Above the roller brush of a cleaning robot lies a beam that holds the brush's two end plates and hangs on two carrying rods; 12 are built a year. Measured from the brush's middle, the end plates have M5 threads at -377 and +392 mm, 32 mm either side of the centre line, and are 78 mm wide; their outer faces lie 6 mm beyond the threads. The rods' saddles sit on top, with M5 screws at 189.5 and 242.5 mm to each side of the middle, 31 mm off the centre line. The bristles turn 48 mm below the beam's top. A jammed brush pushes each end up with 95 N. The beam works in water spray and must be light.

The worst bending is beside the outer saddle screws: 95 N × 0.15 m = 14 N m. A flat strip of 1.52 mm sheet would see about 500 MPa there and fold. With a 22 mm lip bent down along each side, the section modulus at the screw holes rises from 28 to some 407 mm³, and the stress falls to 35 MPa. So the beam is a shallow channel in 5052-H32, laser-cut, bent twice and anodised.

It is 86 mm wide, which leaves 2.5 mm between each lip and the end plates, and 781 mm long, to cover both of them. The lips end 26 mm above the bristles.

The sheet is too thin for M5 threads. Its eight saddle holes are 6.4 mm, for clinch nuts pressed in from below, so a fitter needs no spanner under the beam. The four end-plate holes are plain 5.5 mm.

CAD program (CadQuery, mm):

```python
"""Hood."""

import cadquery as cq

SHEET_T = 1.52
BEND_R = 2
ROD_X = 216
ROD = 19.05
END_X = 371
END_T = 12
CASE_T = 27
HOOD_W = 86
HOOD_LIP = 22
SADDLE_PITCH = 62
SADDLE_SCREW = 17
BOTH = (1, -1)
CLEAR = {3: 3.4, 4: 4.5, 5: 5.5, 6: 6.6, 8: 8.4}
CLINCH = {4: (5.4, 7.9), 5: (6.4, 8.7)}  # hole, body
HOOD_SCREWS = [(x, s * 32) for x in (-END_X - END_T / 2, END_X + CASE_T - END_T / 2) for s in BOTH]
SADDLE_SCREWS = [(i * ROD_X + j * (ROD / 2 + SADDLE_SCREW), k * SADDLE_PITCH / 2) for i in BOTH for j in BOTH for k in BOTH]

HOOD_X = (-END_X - END_T, END_X + CASE_T)


def bent_block(width, height, r):
    """A block the length of the hood, standing on the lip plane, with its long top edges rounded."""
    return (
        cq.Workplane("XY", origin=(sum(HOOD_X) / 2, 0, -HOOD_LIP))
        .box(HOOD_X[1] - HOOD_X[0], width, height, centered=(True, True, False))
        .edges("|X and >Z")
        .fillet(r)
    )


result = (
    bent_block(HOOD_W, HOOD_LIP, BEND_R + SHEET_T)
    .cut(bent_block(HOOD_W - 2 * SHEET_T, HOOD_LIP - SHEET_T, BEND_R))
    .copyWorkplane(cq.Workplane("XY"))
    .pushPoints(HOOD_SCREWS)
    .hole(CLEAR[5])
    .copyWorkplane(cq.Workplane("XY"))
    .pushPoints(SADDLE_SCREWS)
    .hole(CLINCH[5][0])
)
```
